Behind the point where its deck's skirt stops, an amphibious vehicle has an open gap between the right hull wall and the deck's edge, and this panel covers it. From the centreline and the wall's top edge, the wall's outer face stands 163 mm out. The deck's edge is 174 mm out and 50 mm above the wall, and must lift off straight up while the panel stays. Moving track paddles sweep everything beyond 171 mm, up to 26 mm below the wall's top. Lengthwise there are 337 mm between the skirt and the deck's rear end. The panel sees spray, mud and knocks but no steady load. Fifty are needed a year.

The panel must stay close to the wall beside the paddles and reach out to the deck's edge above them. It is 3 mm 5052-H32, laser-cut with one shallow crease, and welded to the hull wall.

The lower strip is 23 mm high and lies flat on the wall. Its outer face is 166 mm from the centreline, 5 mm clear of the paddles. From the crease, 43 mm below the wall's top, the sheet leans out by 6 degrees. It is still 3 mm clear at the top of the paddles' sweep, and reaches 175.5 mm at its upper edge. That edge ends about 3 mm below the deck's, so the deck lifts without catching.

The length is 331 mm, with 2 mm left at the skirt and 4 mm at the rear. The leaning part has a 74 by 63 mm window with 6 mm corners, cut in the flat with the outline.

The model, in CadQuery:

```python
"""Right quarter panel. x = 0 is the vehicle's centreline, and the right side lies toward -x; y points to the stern.
z = 0 is the ground, and the wall's top edge lies at z = 518."""

from math import atan2, cos, sin, tan
import cadquery as cq

SHEET = 3
SHEET_R = 4
BODY_X = 163
CREASE = (175, 565)
DECK_END = 468
SKIRT_END = 131
QUARTER_Z, QUARTER_KNEE, QUARTER_WINDOW = 452, 475, (372, 446, 492, 555)


def make_left_quarter():
    front, back, low, high = QUARTER_WINDOW
    line = [(BODY_X + SHEET, QUARTER_Z), (BODY_X + SHEET, QUARTER_KNEE), (CREASE[0] + 0.5, CREASE[1])]
    lean = atan2(line[2][0] - line[1][0], line[2][1] - line[1][1])
    inside = [
        (BODY_X, QUARTER_Z),
        (BODY_X, QUARTER_KNEE + SHEET * tan(lean / 2)),
        (line[2][0] - SHEET * cos(lean), line[2][1] + SHEET * sin(lean)),
    ]
    middle = (DECK_END - 4 + SKIRT_END + 2) / 2

    panel = (
        cq.Workplane("XZ", origin=(0, DECK_END - 4, 0))
        .polyline(line + inside[::-1])
        .close()
        .extrude(DECK_END - SKIRT_END - 6)
    )
    for (x, z), radius in ((line[1], SHEET_R), (inside[1], SHEET_R + SHEET)):
        panel = panel.edges(cq.selectors.NearestToPointSelector((x, middle, z))).fillet(radius)

    slope = cq.Plane((BODY_X, 0, QUARTER_KNEE), (0, 1, 0), (cos(lean), 0, -sin(lean)))
    window = (
        cq.Workplane(slope)
        .center((front + back) / 2, (low + high) / 2 - QUARTER_KNEE)
        .rect(back - front, high - low)
        .extrude(2 * SHEET, both=True)
        .edges(cq.selectors.ParallelDirSelector(slope.zDir))
        .fillet(6)
    )
    return panel.cut(window)


result = make_left_quarter().mirror("YZ")
```
